Background: a robot's lamp tower has one central column. This shelf caps it, steadies the tops of two lamp reflectors and carries a loudspeaker.

Requirements, in mm from the tower's axis, y to the rear:
- Column below, 40 (x) × 80 (y), with M8 threads at (0,±20).
- Reflector tabs underneath, with M4 nuts at (±57,±30). Someone leaning on the tower's top puts 100 N on one side's pair.
- Speaker bracket on top, M4 screws from above at (±28,−136.5).
- Cables for the stop button and sensors rise through a grommet, 32 hole, at (0,110).
- Cover shells round it have an inside radius of 175. When pressed with 50 N they may rest on its edge. A metal crown leaves x ±124 free.
- It sits at the top of a robot that tips easily, so keep it light.
- 300 a year.

Weight this high costs stability, so the shelf is aluminium, 6061-T6, laser-cut with windows. At 5 mm it still holds the speaker bracket's M4 threads.

The load comes at the reflector tabs, 37 mm outside the column's edge. 100 × 37 = 3,700 N mm acts on the 140 mm of plate between the front and rear windows: over 583 mm³ that is 6 MPa. The windows therefore lie in front of and behind that band: one of 130 × 70 mm, and two of 50 × 60 on either side of the grommet. They save 0.19 kg.

The rim is a disc of radius 173, cut off at x ±119. A pressed shell moves 2 mm and then finds a solid edge.

Two 9 mm holes take the column's M8 screws. The tabs' holes are 4.5 mm, plain, because their nuts sit below.

The model, in build123d:

```python
"""Head shelf."""

from build123d import *

deck_t = 5
grommet_hole = 32
clearance = {3: 3.4, 4: 4.5, 5: 5.5, 6: 6.6, 8: 9}


def grid(dx, dy, x=0, y=0):
    """The corners of a rectangle, or a pair of points if one side is 0."""
    return sorted({(x + i * dx / 2, y + j * dy / 2) for i in (-1, 1) for j in (-1, 1)})


tower_way_y = 110
column_w = 40
column_cores = grid(0, column_w)
shelf_r = 173
shelf_x = 119
reflector_x = 70
tab_screws = grid(0, 60, x=reflector_x - 13)
speaker_y = -154.5
speaker_foot_screws = grid(56, 0, y=18)
window_r = 18
head_windows = [(130, 70, [(0, -90)]), (50, 60, grid(120, 0, y=115))]
half_turn = [Rot(0, 0, 0), Rot(0, 0, 180)]


def spread(places, points):
    """The x and y of a hole pattern at each of several places."""
    places = [p if isinstance(p, Location) else Pos(*p) for p in places]
    return [((p * Pos(*q)).position.X, (p * Pos(*q)).position.Y) for p in places for q in points]


def holes(*patterns, plane=Plane.XY):
    """A sketch of round holes; each pattern is a diameter and its points."""
    with BuildSketch(plane) as sketch:
        for d, points in patterns:
            with Locations(*points):
                Circle(d / 2)
    return sketch.sketch


def openings(*boxes, r=10):
    """A sketch of rounded rectangles; each is its width, its length and its centres."""
    with BuildSketch() as sketch:
        for w, length, centres in boxes:
            with Locations(*centres):
                RectangleRounded(w, length, min(r, w / 2 - 0.01, length / 2 - 0.01))
    return sketch.sketch


def shelf(*patterns):
    with BuildPart() as part:
        with BuildSketch() as outline:
            Circle(shelf_r)
            Rectangle(2 * shelf_x, 2 * shelf_r + 1, mode=Mode.INTERSECT)
            fillet(outline.vertices().filter_by(lambda v: abs(v.Y) > 1), 8)
        extrude(amount=deck_t)
        extrude(holes((grommet_hole, [(0, tower_way_y)]), *patterns), deck_t, mode=Mode.SUBTRACT)
    return part.part


with BuildPart() as part:
    add(shelf((clearance[8], column_cores), (clearance[4], spread(half_turn, tab_screws)), (4, spread([(0, speaker_y)], speaker_foot_screws))))
    extrude(openings(*head_windows, r=window_r), deck_t, mode=Mode.SUBTRACT)

result = part.part
```
